On each side of a slope mower, an electric actuator raises the cutting deck. Its rear eye turns on an M8 pin above the chassis side plate. This part holds the pin's outer end; a second support inside the eye takes the other half of the load.

Requirements:
- The pin's axis is 42 mm above the side plate's top edge.
- The part is fixed to the plate's outer face. The eye's outer face lies 0.5 mm inside that face.
- The actuator pushes or pulls with up to 1,500 N, within 2° of horizontal and along the plate.
- A moving track passes 14 mm outside the plate. The pin's head, 5.3 mm high, must also stay inside that.
- The actuator's gear case starts 14 mm from the pin's axis, on the rod's side. It reaches 8 mm outside the plate's outer face and 28 mm below the pin's axis.
- Mud, water and salt.
- 1,000 a year.

Half the actuator's force, 750 N, acts 42 mm above the plate and bends the lug in its own plane: 31.5 N m. A flat plate set along the force is stiff that way. With 4.76 mm S235, 24 mm wide, the stress is 31.5/0.457 = 69 MPa. If the inner support gave no help it would be 138 MPa, and the lug would be twisted too. The eye is 25 mm wide, so its middle lies 15.4 mm from the lug's, and 1,500 N there makes 23 N m. That is about 23.1/0.158 = 146 MPa in shear, above the 136 MPa at which S235 yields. The lug can't hold the actuator alone; it needs the inner support.

The thickness and the pin's head together take 10.1 mm of the 14 mm beside the track. The lug's edge, 12 mm from the pin's axis, clears the gear case by 2 mm, and by 1 mm when the actuator tilts 2°.

The head is rounded about an 8.5 mm hole, which leaves 7.75 mm of metal at each side and lets the M8 pin find both supports after welding. The foot is square and runs 20 mm down over the side plate, so there is length for a weld along both edges. The outline and hole are cut by laser in one go; the lug is deburred, welded and powder coated with the chassis.

The model, in CadQuery:

```python
"""Outer actuator lug.

The pin's axis is the y axis, the lug's mid-thickness lies on y = 0, and z points up.
The side plate's top edge is at z = -42; RAIL_Z and ACTUATOR_Z are the heights of that edge and of the pin above the ground.
"""

import cadquery as cq

LUG_T = 4.76
LUG_HOLE = 8.5
RAIL_Z = 323
ACTUATOR_Z = 365

t = LUG_T
width = 24
drop = ACTUATOR_Z - RAIL_Z + 20
hole = LUG_HOLE

r = width / 2

result = (
    cq.Workplane("XZ")
    .center(0, (r - drop) / 2)
    .rect(width, r + drop)
    .extrude(t / 2, both=True)
    .edges("|Y and >Z")
    .fillet(r - 0.5)
    .faces("<Y")
    .workplane(origin=(0, 0, 0))
    .hole(hole)
)
```
